The hub joins a robot's motor coupling to the two side plates that carry the rollers of a 100 mm mecanum wheel. Measured from the wheel's axis and mid-plane, the plates lie on flat faces 6 mm to either side. Each plate is 1.5 mm thick and held by four M4 × 10 screws on a 44 mm circle; the two sets alternate, so the eight positions are 45° apart. The coupling has a 14 mm spigot, a flange up to 32 mm across and eight M4 screws on a 22.6 mm circle, at the same angles as the plate screws. Its flange may seat anywhere between the two faces.

The hub passes 2.5 Nm both ways and, from the wheel's rim, 150 N across the axis and 50 N along it, in dry indoor air. The rollers sweep down to a 61 mm circle around it. 20,000 are needed a year.

The two faces, 12 mm apart, and the two rings of holes call for a rim, a centre and something light between them. All of these can share one section, so the hub is cut from an extruded 6061-T6 profile, then turned, drilled and tapped.

The rim is a drum with a 2.3 mm wall and eight 8 mm bosses, 52 mm over all. Each boss is tapped right through, so a screw from either side finds 10 − 1.5 = 8.5 mm of thread.

A turned pocket, 35.8 mm across, leaves a centre web 6 mm thick and flush with one face. The flange fits on either side of it. The web has a 14 mm bore and 4.3 mm clearance holes.

Eight spokes, 2.4 mm wide, run in line with the holes. At stall the torque puts 2,500 / 14.6 / 8 = 21 N on each over a free length of 3.5 mm, which bends it at about 13 MPa. The windows between them save mass.

The model, in FreeCAD:

```python
"""Hub."""

import FreeCAD as App
import Part
from FreeCAD import Vector
from math import hypot, sqrt

OPENING_D, LOBE_R, LOBE_FILLET = 40.4, 3.9, 1.5
BOLTS = 8
BOLT_CIRCLE = 44
HUB_L, WEB_T = 12, 6
DRUM_D, SCREW_BOSS_D = 45, 8
POCKET_D, POCKET_R = 35.8, 0.8
SPOKE_W, WINDOW_R = 2.4, 1.1
CENTRE_BOSS_D, WEB_LOBE_R = 24.6, 3.3
BORE, BORE_CHAMFER, WEB_SQUARE = 14, 0.2, 16  # the robot-kit coupling face: H8 for a 14 mm spigot, M4 on two 16 mm squares
WEB_HOLE = 4.3  # ISO 273 fine
SCREW_D = 4
WEB_CIRCLE = WEB_SQUARE * sqrt(2)


def cylinder(radius, x=0):
    """A cylinder over the full length of the hub."""
    return Part.makeCylinder(radius, HUB_L, Vector(x, 0, -HUB_L / 2))


def polar(shape):
    """Copies of a shape around the hub's axis, one per bolt."""
    return [shape.rotated(Vector(0, 0, 0), Vector(0, 0, 1), i * 360 / BOLTS) for i in range(BOLTS)]


def corners(shape, reach=DRUM_D):
    """The full-length upright edges of a profile, within reach of the axis."""
    return [
        edge
        for edge in shape.Edges
        if abs(edge.BoundBox.ZLength - HUB_L) < 1e-3
        and hypot(edge.Vertexes[0].X, edge.Vertexes[0].Y) < reach
    ]


def opening():
    """The scalloped opening of the plates, which the hub's drum follows."""
    scalloped = cylinder(OPENING_D / 2).cut(polar(cylinder(LOBE_R, BOLT_CIRCLE / 2)))
    return scalloped.makeFillet(LOBE_FILLET, corners(scalloped))


def hub_section():
    """The extruded profile: drum, screw bosses, spokes and centre boss, with eight windows between them."""
    spoke = Part.makeBox(
        BOLT_CIRCLE / 2, SPOKE_W, HUB_L, Vector(WEB_CIRCLE / 2, -SPOKE_W / 2, -HUB_L / 2)
    )
    windows = opening().cut(
        [cylinder(CENTRE_BOSS_D / 2)]
        + polar(cylinder(WEB_LOBE_R, WEB_CIRCLE / 2))
        + polar(spoke)
    )
    windows = [
        window.makeFillet(WINDOW_R, corners(window, BOLT_CIRCLE / 2 - LOBE_R + 0.5))
        for window in windows.Solids
    ]
    # starting at -X keeps the seams of the bosses inside the drum
    bosses = polar(cylinder(SCREW_BOSS_D / 2, -BOLT_CIRCLE / 2))
    section = cylinder(DRUM_D / 2).multiFuse(bosses).removeSplitter()
    section = section.makeFillet(LOBE_FILLET, corners(section))
    return section.cut(windows)


floor_z = WEB_T - HUB_L / 2
pocket = Part.makeCylinder(POCKET_D / 2, HUB_L, Vector(0, 0, floor_z))
pocket = pocket.makeFillet(
    POCKET_R, [edge for edge in pocket.Edges if edge.BoundBox.ZMax < floor_z + 1e-3]
)
# half a pitch round, so that the seam falls in a window
pocket = pocket.rotated(Vector(0, 0, 0), Vector(0, 0, 1), 180 / BOLTS)

hub = hub_section().cut(pocket).cut(cylinder(BORE / 2)).removeSplitter()
hub = hub.makeChamfer(
    BORE_CHAMFER,
    [
        edge
        for edge in hub.Edges
        if isinstance(edge.Curve, Part.Circle) and abs(edge.Curve.Radius - BORE / 2) < 1e-3
    ],
)
hub = hub.cut(polar(cylinder(WEB_HOLE / 2, WEB_CIRCLE / 2)))
hub = hub.cut(polar(cylinder(SCREW_D / 2, BOLT_CIRCLE / 2)))  # M4 through

result = hub.removeSplitter()
Part.show(result)
```
